- Holds a dose meter and a sample cup on a robot's deck.
- Datum: deck surface z = 0; x runs from the meter's end to the cup.
- Meter: 132 × 60 × 27 mm, 0.3 kg. It slides in along x and must lift out for use by hand. Its display and button, 38 to 68 mm from its first end, stay in view. Its lead leaves at the other end. Two screw heads stand 1.4 mm proud of the first end, at y = ±14 and 19 mm above the meter's foot.
- A 16 × 1.2 mm strap goes round meter and cradle at x = 84.
- Cup: foot 76 mm across, about 0.5 kg, centred at x = 214, with two M4 threads at y = ±16.
- Deck: M4 screws from below at x = 20 and 150, y = ±26.
- Shaken on stairs, hosed down, -20 to 60 °C.
- 25 a year.

A pocket under a hood is awkward to mill, and 25 a year do not pay for a mould. Sintered PA12 makes it in one piece and takes the shaking.

The base is 12 mm thick, enough for 8 mm threaded inserts from below and for sunk M4 heads under the cup. Its end is rounded to follow the cup.

The meter's pocket is 62 mm wide, 1 mm free on each side. Walls 5 mm thick and 16 mm high guide it. A hood covers the first 32 mm of the meter and holds that end down, yet stops short of the display. The far end is open for the lead and for sliding the meter out.

The strap runs through a groove 2 mm deep under the base, so the cradle still lies flat on the deck. Gaps in the side walls let it pull straight onto the meter.

CAD program (build123d, mm):

```python
"""Cradle. Holds the dose meter under a hood and a strap, and carries the sample cup."""

from build123d import *

CUP_X = 214
CRADLE_T = 12
CRADLE_SCREWS = [(x, y) for x in (20, 150) for y in (-26, 26)]
CRADLE_STRAP_X = 84
CUP_SCREWS = [(0, -16), (0, 16)]
STRAP_W = 16
CLEAR = {2: 2.4, 2.5: 2.9, 3: 3.4, 4: 4.5, 5: 5.5, 6: 6.6, 8: 9, 10: 11}
CAP_HEAD = {2: 3.8, 3: 5.5, 4: 7, 5: 8.5, 6: 10}
UP = (Align.CENTER, Align.CENTER, Align.MIN)


def moved(spots, at):
    return [(x + at[0], y + at[1]) for x, y in spots]


def mirrored(corners):
    """The corners on +Y, then the same on -Y."""
    return [*corners, *[(c[0], -c[1], *c[2:]) for c in reversed(corners)]]


def outline(*corners, plane=Plane.XY):
    """A sketch through corners (x, y), or (x, y, radius)."""
    with BuildSketch() as sketch:
        with BuildLine():
            Polyline(*[c[:2] for c in corners], close=True)
        make_face()
        for x, y, radius in (c for c in corners if len(c) > 2):
            fillet(sketch.vertices().sort_by_distance((x, y))[0], radius)
    face = sketch.face()
    return plane * Sketch([face if face.normal_at().Z > 0 else -face])


def bottom(z):
    """Looks down; a spot's y is reversed in it."""
    return Plane((0, 0, z), x_dir=(1, 0, 0), z_dir=(0, 0, -1))


def sink(plane, spots, *steps):
    """Cuts a hole of the section (diameter, depth), ... at each spot of the plane."""
    tool = Solid.revolve(outline((0, 0), *[(d / 2, -z) for d, z in steps], *([(0, -steps[-1][1])] if steps[-1][0] else []), plane=Plane.XZ).face(), 360, Axis.Z)
    add([tool.moved(plane.location * Pos(*spot)) for spot in spots], mode=Mode.SUBTRACT)


def drill(plane, spots, d, depth):
    sink(plane, spots, (d, 0), (d, depth))


def counterbore(plane, spots, m, head, depth):
    sink(plane, spots, (CAP_HEAD[m] + 1, 0), (CAP_HEAD[m] + 1, head), (CLEAR[m], head), (CLEAR[m], depth))


with BuildPart() as cradle:
    extrude(outline(*mirrored([(0, 38, 3), (CUP_X + 42, 38, 37)])), amount=CRADLE_T)
    with Locations((0, 0, CRADLE_T)):
        Box(165, 72, 16, align=(Align.MIN, Align.CENTER, Align.MIN))
        Box(36, 72, 33, align=(Align.MIN, Align.CENTER, Align.MIN))
    chamfer(cradle.edges().group_by(Axis.Z)[-1], 2.5)
    with Locations((4, 0, CRADLE_T)):
        Box(161, 62, 28, align=(Align.MIN, Align.CENTER, Align.MIN), mode=Mode.SUBTRACT)
    with Locations((0, 0, 31)):
        Box(8, 54, 14, mode=Mode.SUBTRACT)
    with BuildSketch(Plane.XZ):
        with Locations((22, 34), (148, 20)):
            RectangleRounded(18, 6, 2)
    extrude(amount=38, both=True, mode=Mode.SUBTRACT)
    with Locations((CRADLE_STRAP_X, 0, 0)):
        Box(STRAP_W + 2, 76, 2, align=UP, mode=Mode.SUBTRACT)
    with Locations((CRADLE_STRAP_X, 0, CRADLE_T)):
        Box(STRAP_W + 6, 76, 16, align=UP, mode=Mode.SUBTRACT)
    drill(bottom(0), CRADLE_SCREWS, 5, 9)
    counterbore(bottom(0), moved(CUP_SCREWS, (CUP_X, 0)), 4, 5, CRADLE_T)

result = cradle.part
```
